- Wipes the floor under a robot's water tank; washed and used again.
- Datum: the robot's centre on the floor; y forward, z up, mm.
- Carrying plate: flat underside at z 4. Its rear edge is an arc of radius 169.7, its sides are at x ±148.7. The front edge is at y −79.3 between x ±100.3, and at y −60.3 outside that.
- Five hook tapes, 40 × 16, with faces at z 3.4, centred at (±108, −93), (±40, −93) and (0, −154).
- Water drips from four holes at y −106, x ±22.5 and ±67.5.
- A binding tape is sewn round the edge, 0.4 thick. The bound pad may stand out 1 mm past the plate.
- It must press on the floor without lifting the wheels, and peel off by hand.
- 200,000 a year: one fitted, one spare.

The hook tapes leave 3.4 mm above the floor. A 4 mm pad is squeezed by 0.6 mm there, so it wipes with light pressure while the wheels keep most of their load.

The pad is quilted cloth, with a microfibre face for the floor and a back of loops. The loops grip the hook tapes wherever they land, so the pad needs no fasteners of its own and goes through the wash.

Its outline follows the plate, ears included, but lies 0.1 mm inside it. With the binding round the edge, the finished pad stands out by 0.3 mm and hides the plate's rim. The outer corners are rounded to 7.6 mm, so that the tape can be sewn round them without folds.

A flat outline with no holes suits a steel-rule die.

The part in CadQuery (millimetres):

```python
"""Mop pad. Quilted cloth: a microfibre face, and a back of loops that the plate's hook tapes hold.

Drawn unsqueezed, with its microfibre face at z = 0; hung free on the hook tapes it lies 0.6 lower, from z -0.6 to 3.4."""

import math

import cadquery as cq

BODY_R = 170
PAD_X, PAD_EAR_X, PAD_EAR_Y, PAD_Y, PAD_T = 149, 100, -60, -79, 4
BINDING_T = 0.4


def pad(inset):
    r, x, ear = BODY_R - inset, PAD_X - inset, PAD_EAR_X + inset
    front, notch = PAD_EAR_Y - inset, PAD_Y - inset
    side = -math.sqrt(r**2 - x**2)
    return (
        cq.Workplane("XY")
        .moveTo(-x, side)
        .threePointArc((0, -r), (x, side))
        .lineTo(x, front)
        .lineTo(ear, front)
        .lineTo(ear, notch)
        .lineTo(-ear, notch)
        .lineTo(-ear, front)
        .lineTo(-x, front)
        .close()
        .extrude(PAD_T)
        .edges("|Z and (<X or >X or >Y)")
        .fillet(8 - inset)
        .edges("|Z")
        .edges(cq.selectors.BoxSelector((-ear - 1, notch - 1, -1), (ear + 1, notch + 1, PAD_T + 1)))
        .fillet(3 + inset)
    )


result = pad(BINDING_T)
```
